The rear leg of a rowing machine folds against the seat rail, and this bracket hinges it. Datum: the hinge axis, 30 mm below the rail's flat underside; x runs forward.

- Leg: 75 mm wide, 30 mm thick, on a 14 mm sleeve 76 mm long with an M10 bolt through it.
- An 8 mm pull pin crosses the leg 34 mm from the hinge and must lock it both folded, pointing forward along the rail, and in use, 119 degrees further down and back.
- In use the leg leans back on a 3 mm stop plate, 76 mm wide, to be welded in behind it, 22 to 50 mm from the hinge.
- Rail: four M8 threads at x = -11 and 39, 11 mm to each side of the middle.

The floor pushes up with 1,250 N, 122 mm behind the hinge. Dry rooms; 10,000 a year.

The floor's push turns the leg against its stop with 1,250 x 122 N·mm = 153 N·m. With the stop about 36 mm from the hinge, that is 4.2 kN there and about 3.7 kN on the hinge bolt. Two ears share it. In 3 mm steel the 10 mm bolt presses on each ear with 1,850 / 30 = 62 MPa, so I fold a channel from 3 mm S235, which also welds well to the stop plate.

The channel is 76 mm wide inside, so the bolt clamps the ears on the sleeve while the leg keeps 0.5 mm on each side. The bends' inside radius equals the thickness. The web is 104 mm long and has four 9 mm holes for the rail's bolts.

Each ear has a 10.5 mm hinge hole and two 8.5 mm pin holes. It is tallest, about 82 mm, around the lower pin hole, where at least 16 mm of metal is left, and slopes away in front where nothing needs it.

The model, in CadQuery:

```python
"""Leg bracket, drawn upside down: z runs down from the rail's underside, and the hinge axis is at x = 0, z = 30."""

from math import atan2, cos, degrees, radians, sin
import cadquery as cq

FLOOR_Z = 34
HINGE = (1055, 229)
RAIL_SLOPE = 3
RAIL_H = 41
LEG_EYE, LEG_BOLTS_X, LEG_PIN_R = (-932, -50.5), 14, 34
BRACKET_HOLES = [(x, y) for x in (-25, 25) for y in (-11, 11)]


def xz(p, y=0):
    return cq.Vector(p[0], y, p[1])


def polar(r, angle):
    return r * cos(radians(angle)), r * sin(radians(angle))


def spot(place, p):
    return (place * cq.Location(p)).toTuple()[0]


RAIL = cq.Location(xz(HINGE)) * cq.Location(cq.Vector(0, 0, 0), cq.Vector(0, 1, 0), RAIL_SLOPE)
LEG_HINGE = spot(RAIL, xz(LEG_EYE))[::2]
LEG_FOLD = degrees(atan2(LEG_HINGE[1] - FLOOR_Z, -LEG_HINGE[0])) - RAIL_SLOPE
LEG_DROP = -LEG_EYE[1] - RAIL_H / 2
LEG_PIN = polar(LEG_PIN_R, LEG_FOLD)
LEG_EARS = dict(width=76, t=3, flange=[(-50, 0), (54, 0), (54, 38, 14), (-14, 84, 14), (-50, 66, 8)],
                holes=[(0, LEG_DROP, 10.5), (LEG_PIN_R, LEG_DROP, 8.5), (LEG_PIN[0], LEG_DROP + LEG_PIN[1], 8.5)],
                web=[(x + LEG_BOLTS_X, y, 9) for x, y in BRACKET_HOLES])


def slab(corners, width):
    """A plate in the XZ plane through corners (x, z, radius), reaching width to each side."""
    body = cq.Workplane("XZ").polyline([c[:2] for c in corners]).close().extrude(width, both=True)
    for x, z, r in (c for c in corners if c[2:]):
        body = body.edges(cq.selectors.NearestToPointSelector((x, 0, z))).fillet(r)
    return body


def trough(width, z, r):
    """A long block standing on z, with its lower edges rounded."""
    return (
        cq.Workplane("XY", origin=(0, 0, z))
        .box(400, width, 400, centered=(True, True, False))
        .edges("|X and <Z")
        .fillet(r)
    )


def channel(width, t, flange, holes=(), web=()):
    """A U with its back on z = 0, bent to an inside radius of one thickness."""
    part = trough(width + 2 * t, 0, 2 * t).cut(trough(width, t, t))
    part = part.intersect(slab(flange, width))
    for x, z, d in holes:
        part = part.cut(cq.Workplane("XZ").center(x, z).circle(d / 2).extrude(width, both=True))
    for x, y, d in web:
        part = part.cut(cq.Workplane("XY").center(x, y).circle(d / 2).extrude(t + 1, both=True))
    return part


result = channel(**LEG_EARS)
```
